Under a light floor robot hangs a plate that drags a wiping cloth over hard floors. Please specify the cloth.

Origin at the plate's centre, x forward. The plate is 59 mm along x and 111 mm across, with 5.5 mm corners. Two patches of hook tape, 40 x 20 mm at y ±43, stand 0.8 mm out of its underside. The cloth hangs on these alone, and the owner pulls it off to wash it. There is a soft scraper at x 35, and the rear wheels' housings begin at y ±58.

The plate floats and presses on the floor only with its weight and the cloth's, 0.25 N when damp. The plate's hard underside and edges must never touch the floor. We'll need 200,000 a year for the robots.

The cloth has to grip hooks, hold some water and weigh little. Microfibre felt does all three, needs no hem, and is cut from the sheet on a steel-rule die.

It is 60 x 112 mm with 6 mm corners, half a millimetre larger than the plate all round. That leaves 2 mm to the wheel housings on each side and 5 mm to the scraper. Put on by hand, or shrunk a little in the wash, it can let the plate's edge show by a millimetre or so. The edge still does not scratch a flat floor, because the felt carries it 2 mm up: 0.25 N over some 6,700 mm² is about 0.04 kPa, which hardly squeezes it.

At 2 mm thick it takes the hooks' 0.8 mm and still has 1.2 mm of felt between them and the floor.

It has no holes or sewn loops. The hook tape holds it anywhere on its face, so either side can be put down.

CAD program (CadQuery, mm):

```python
"""Mop. Microfibre wiping cloth"""

import cadquery as cq

MOP_L = 60.0
MOP_W = 112.0
MOP_T = 2.0
MOP_CORNER = 6.0

result = (
    cq.Workplane("XY")
    .box(MOP_L, MOP_W, MOP_T, centered=(True, True, False))
    .edges("|Z")
    .fillet(MOP_CORNER)
)
```
